Please design the catch that holds a swinging key panel shut inside a wall cabinet.

Datum: the cabinet's flat back, and the line where the panel's free edge rests. The edge is 0.76 mm thick, with its middle 27.9 mm in front of the back. It arrives and leaves almost square to the back, on a 132 mm radius. The panel covers everything on its hinge side; on the other side there are 20 mm to the cabinet's wall. Fixing is to the back only, where a band 40 mm high is free.

The panel must sit without rattle, and come free at a pull of 5 to 15 N or by pressing with a thumb. Expect 20 openings a day for five years, indoors. We need 100,000 a year.

A single bent spring can grip, release and offer a thumb tab, so I stamp the catch from hard 301 stainless strip, 0.46 mm thick and 14 mm wide. The strip is cut so that the bends cross its grain, and their 1.85 mm inside radius suits hard stock.

A 20.5 mm foot is spot welded to the back, under the panel. The arm rises from it to a valley between two humps, level with the panel's edge. The valley's face lies 0.5 mm inside the edge's resting line, so the arm stays bent and takes up the rattle.

To leave, the edge pushes the outer hump aside by about 2.7 mm. An arm some 32 mm long gives about 2 N/mm, so 5 to 6 N sideways, and a root stress near 350 MPa, low for this strip. With the hump's slope and friction I estimate a pull of 6 to 10 N, to be tested; grease could bring it just under 5.

Beyond the hump the strip flares into a thumb tab with rounded corners.

The model, in OpenSCAD:

```openscad
// Catch. The cabinet's back is z = 0; the panel's edge rests at y = 8.5, z = 27.9, and +y points to the wall beside it.

$fn = 96;
eps = 0.1;

CATCH_T = 0.46;
CATCH_W = 14;
CATCH_R = 1.85;  // hard strip needs wide bends, which open the valley
CATCH_LINE = [[-20.5, CATCH_T / 2], [0, CATCH_T / 2], [3.6, 24.4], [8.2, 26.1], [8.2, 28.9], [4.9, 32.4], [9.6, 35.6], [20, 36.2]];
END_R = 1.5;

function heading(a, b) = atan2(b.y - a.y, b.x - a.x);
function normal(angle) = [-sin(angle), cos(angle)];

// Points of the middle line around one corner, each with its heading
function bend(a, corner, b, r) =
    let (
        u = heading(a, corner),
        turn = heading(corner, b) - u,
        side = sign(turn),
        setback = r * tan(abs(turn) / 2),
        center = corner - setback * [cos(u), sin(u)] + side * r * normal(u),
        steps = ceil($fn * abs(turn) / 360)
    )
    [for (k = [0:steps])
        let (angle = u + turn * k / steps)
        [center - side * r * normal(angle), angle]];

// Sheet of that width along x, bent along a middle line in y and z
module folded(line, t, r, width) {
    last = len(line) - 1;
    path = [
        [line[0], heading(line[0], line[1])],
        for (i = [1:last - 1]) each bend(line[i - 1], line[i], line[i + 1], r + t / 2),
        [line[last], heading(line[last - 1], line[last])]
    ];
    n = len(path);

    // up one side of the middle line and back down the other
    rotate([90, 0, 90])
        linear_extrude(width, center = true)
            polygon([
                for (i = [0:n - 1]) path[i][0] - normal(path[i][1]) * t / 2,
                for (i = [n - 1:-1:0]) path[i][0] + normal(path[i][1]) * t / 2
            ]);
}

// Waste outside the two rounded corners of a strip that ends at p, coming from q
module end_corners(q, p, t, r, width) {
    translate([0, p.x, p.y])
        rotate([heading(q, p), 0, 0])
            linear_extrude(t + 2 * eps, center = true)
                for (side = [0, 1])
                    mirror([side, 0])
                        translate([width / 2 - r, -r])
                            difference() {
                                square(r + eps);
                                circle(r);
                            }
}

module catch() {
    last = len(CATCH_LINE) - 1;
    difference() {
        folded(CATCH_LINE, CATCH_T, CATCH_R, CATCH_W);
        end_corners(CATCH_LINE[1], CATCH_LINE[0], CATCH_T, END_R, CATCH_W);
        end_corners(CATCH_LINE[last - 1], CATCH_LINE[last], CATCH_T, END_R, CATCH_W);
    }
}

catch();
```
